Design the body that holds a 400 W motor's stator and joins its two ends. z runs rearward from the mounting face; up is 90°.

- Front end: joint at z 10; spigot 92.96 mm to z 16, O-ring at z 13. Two 3 mm dowels at radius 49.6, 11° and 169°, reach z 40. Four M4 x 35 screws from behind, 104 circle, 60° and every 90°, thread in 5 mm.
- Stator: 92.07 to 92.17 mm, steel, z 30 to 54, from the front; 3 mm headed locking pin at 270°, z 32, through the wall, with sealant under its head.
- Rear end: joint at z 70; spigot 90.96 mm to z 66, O-ring at z 68; M3 screws at radius 50.4, 68° and every 90°.
- Top: cable insert 22.7 x 9 mm, z 54.8 to 63.8; M2.5 screws at x ±10.2, z 42 and 67; M4 earth screw at z 44.2.
- M8 mounting bolts: 120 circle, 45°, socket 18 mm wide outside.

Room: 104 mm square. Loads: 1.8 N m; 172 N at the rear. Hosed down. 10,000 yearly.

The bolts and the joining screws compete for the same corners. I make the section a cross: R10 reliefs let the socket past, and the lobes between them hold the screws. At least 3.1 mm of wall is left between the reliefs and the main bore.

At 10,000 a year it is die-cast in A380, which also carries the stator's heat away. The outside has 0.6° of draft and the cored bore 1°. A slide forms the 23.2 x 9.4 mm cable window.

The M4 heads sit on 4 mm webs at z 40, which gives the 5 mm of thread. Blind cores in the other four lobe edges take out thick metal.

The fits are bored: 93 mm for the front spigot, 92 JS7 for the stator, 91 mm at the rear. The stator stops on a shoulder at z 54. A 92.4 mm relief before it keeps the tool's corner radius away from the pack. The outlet's M2.5 holes are blind, so water can't follow them in.

The model, in CadQuery:

```python
"""Housing."""

import math
import cadquery as cq

FRAME = 104
FLANGE_T = 10
STOCK = 0.5  # left on the castings for turning
EDGE = 0.5
LENGTH = 72.5
HOUSING_END = 70  # the joint with the rear cover
LOBE_W = 65
LOBE_R = 7
NOTCH_R = 10  # room for the mounting bolts
BODY_DRAFT = 0.6
CORE_DRAFT = 1
REGISTER_D, REGISTER_END = 93, 28
SEAT_RELIEF_D, SEAT_RELIEF_W = 92.4, 1.5
CAST_BORE = 90.6  # at the stator's shoulder
REAR_REGISTER_D = 91
TIE_CIRCLE = 104  # housing screws
TIE_ANGLES = (60, 150, 240, 330)
LIGHT_ANGLES = (30, 120, 210, 300)  # blind cores in the other lobe edges
TIE_CORE_D = 6.8
TIE_HOLE = 4.5
TIE_COUNTERBORE = 7.4
TIE_SEAT_Z = 40
TIE_WEB = 4
DOWEL_D = 3
DOWEL_R = 49.6
DOWEL_ANGLES = (11, 169)
GUIDE_D = 3.2
GUIDE_DEEP = 31
KEY_Z = 32
KEY_HEAD = (5.2, 1.8)
KEY_SINK_D = 5.5
KEY_HOLE_DEEP = 7
REAR_SPIGOT_END = 66
COVER_SCREW_R, COVER_SCREW_ANGLES = 50.4, (68, 158, 248, 338)
COVER_TAP_DEEP = 7.5
STATOR_D = 92
SHEET, SHEETS = 0.5, 48
STACK = SHEET * SHEETS
STACK_Z = 30
STACK_END = STACK_Z + STACK
OUTLET_Z = 57  # the cables, from the mounting face
SCREW_X = 10.2
SCREW_YS = (-15, 10)
SCREW_HOLE_DEEP = 4.5
WINDOW, WINDOW_FRONT = (23.2, 9.4), -2.4
EARTH_Y = -12.8
LEAN = math.radians(BODY_DRAFT)
OUTLET_PLANE = cq.Plane(
    origin=(0, FRAME / 2 - (OUTLET_Z - FLANGE_T) * math.tan(LEAN), OUTLET_Z),
    xDir=(-1, 0, 0),
    normal=(0, math.cos(LEAN), math.sin(LEAN)),
)
OUTLET_SCREWS = [(side * SCREW_X, y) for y in SCREW_YS for side in (-1, 1)]


def tan(degrees):
    return math.tan(math.radians(degrees))


def body_top(z):
    return FRAME / 2 - (z - FLANGE_T) * tan(BODY_DRAFT)


def polar(r, degrees):
    return r * math.cos(math.radians(degrees)), r * math.sin(math.radians(degrees))


def level(z):
    return cq.Workplane("XY", origin=(0, 0, z))


def turned(points):
    """A section of (radius, z) points, revolved about z."""
    return cq.Workplane("XZ").polyline(points).close().revolve(360, (0, 0, 0), (0, 1, 0))


def discs(places, d, z=0):
    return level(z).pushPoints(places).circle(d / 2)


def drilled(d, deep, mouth=0):
    """A drilled hole along -z from z = 0, with its point and a countersink."""
    lead = [(mouth / 2, 0), (d / 2, -(mouth - d) / 2)] if mouth else [(d / 2, 0)]
    return turned([(0, 0), *lead, (d / 2, -deep), (0, -deep - 0.3 * d)]).val()


def housing_outline(z):
    """The body's section: a square with a rounded notch behind each mounting hole."""
    grow = body_top(z) - FRAME / 2
    notch = FRAME - LOBE_W - 2 * grow
    return (
        cq.Sketch()
        .rect(FRAME + 2 * grow, FRAME + 2 * grow)
        .rarray(FRAME, FRAME, 2, 2)
        .rect(notch, notch, mode="s")
        .reset()
        .vertices("not (>X or <X or >Y or <Y)")
        .fillet(NOTCH_R - grow)
        .reset()
        .vertices(">X or <X or >Y or <Y")
        .fillet(LOBE_R + grow)
        .reset()
        .moved(cq.Location(cq.Vector(0, 0, z)))
    )


def window_core():
    """The lead window under the outlet."""
    grow = 2 * tan(2)
    section = (
        cq.Sketch()
        .push([(0, WINDOW_FRONT + WINDOW[1] / 2)])
        .rect(WINDOW[0] + grow, WINDOW[1] + grow)
        .reset()
        .vertices()
        .fillet(1.5 + grow / 2)
        .reset()
    )
    return cq.Workplane(OUTLET_PLANE).workplane(offset=1).placeSketch(section).extrude(-11, taper=2)


def housing_room():
    """The room inside the housing as cast."""
    mouth, end, r = FLANGE_T - STOCK, HOUSING_END + STOCK, CAST_BORE / 2
    return turned([
        (0, mouth),
        (r + (STACK_END - mouth) * tan(CORE_DRAFT), mouth),
        (r - (end - STACK_END) * tan(CORE_DRAFT), end),
        (0, end),
    ])


def housing_casting():
    """The housing as it leaves the die."""
    mouth, end = FLANGE_T - STOCK, HOUSING_END + STOCK
    ties = [polar(TIE_CIRCLE / 2, a) for a in TIE_ANGLES + LIGHT_ANGLES]
    return (
        cq.Workplane("XY")
        .placeSketch(housing_outline(mouth), housing_outline(end))
        .loft(ruled=True)
        .cut(housing_room())
        # cores in the edges of the lobes, and counterbores for the screw heads
        .cut(discs(ties, TIE_CORE_D, mouth).extrude(TIE_SEAT_Z - TIE_WEB - mouth, taper=CORE_DRAFT))
        .cut(discs(ties, TIE_COUNTERBORE, TIE_SEAT_Z).extrude(end - TIE_SEAT_Z, taper=-CORE_DRAFT))
        .cut(window_core())
    )


def housing_bore_cut():
    """The bored path over the register and the stator's seat, as (radius, z)."""
    register, seat = REGISTER_D / 2, STATOR_D / 2
    return [
        (register + EDGE, FLANGE_T),
        (register, FLANGE_T + 2 * EDGE),
        (register, REGISTER_END),
        (seat, STACK_Z - EDGE),
        (seat, STACK_END),
    ]


def housing_rear_cut():
    """The bored path over the rear register and the O-ring's lead-in, as (radius, z)."""
    register, end = REAR_REGISTER_D / 2, REAR_SPIGOT_END - EDGE
    return [(register + EDGE, HOUSING_END), (register, HOUSING_END - 2 * EDGE), (register, end)]


def outlet_holes():
    """The tapped holes under the outlet: x, y, thread, drilled depth. Those of the cover are blind."""
    return [(x, y, 2.5, SCREW_HOLE_DEEP) for x, y in OUTLET_SCREWS] + [(0, EARTH_Y, 4, 9)]


housing = housing_casting()

# joint faces, registers and stator seat
housing = housing.cut(turned([(0, 0), (FRAME, 0), (FRAME, FLANGE_T), *housing_bore_cut(), (0, STACK_END)]))
housing = housing.cut(discs([(0, 0)], SEAT_RELIEF_D, STACK_END).extrude(-SEAT_RELIEF_W))
rear = housing_rear_cut()
housing = housing.cut(turned([(0, LENGTH), (FRAME, LENGTH), (FRAME, HOUSING_END), *rear, (0, rear[-1][1])]))

# holes for the screws, the dowels and the stator's pin
housing = housing.cut(
    discs([polar(TIE_CIRCLE / 2, a) for a in TIE_ANGLES], TIE_HOLE, TIE_SEAT_Z).extrude(-TIE_WEB - 1)
)
tap = drilled(3, COVER_TAP_DEEP)
for a in COVER_SCREW_ANGLES:
    housing = housing.cut(cq.Workplane(obj=tap.translate(cq.Vector(*polar(COVER_SCREW_R, a), HOUSING_END))))
guide = drilled(GUIDE_D, GUIDE_DEEP, GUIDE_D + 0.6).rotate(cq.Vector(0, 0, 0), cq.Vector(1, 0, 0), 180)
for a in DOWEL_ANGLES:
    housing = housing.cut(cq.Workplane(obj=guide.translate(cq.Vector(*polar(DOWEL_R, a), FLANGE_T))))
key_place = cq.Plane(origin=(0, -body_top(KEY_Z - DOWEL_D), KEY_Z), xDir=(1, 0, 0), normal=(0, -1, 0)).location
housing = housing.cut(cq.Workplane(obj=drilled(KEY_SINK_D, KEY_HEAD[1]).moved(key_place)))
housing = housing.cut(cq.Workplane(obj=drilled(DOWEL_D, KEY_HOLE_DEEP).moved(key_place)))
for x, y, thread, deep in outlet_holes():
    place = OUTLET_PLANE.location * cq.Location(cq.Vector(x, y, 0))
    housing = housing.cut(cq.Workplane(obj=drilled(thread, deep).moved(place)))

result = housing
```
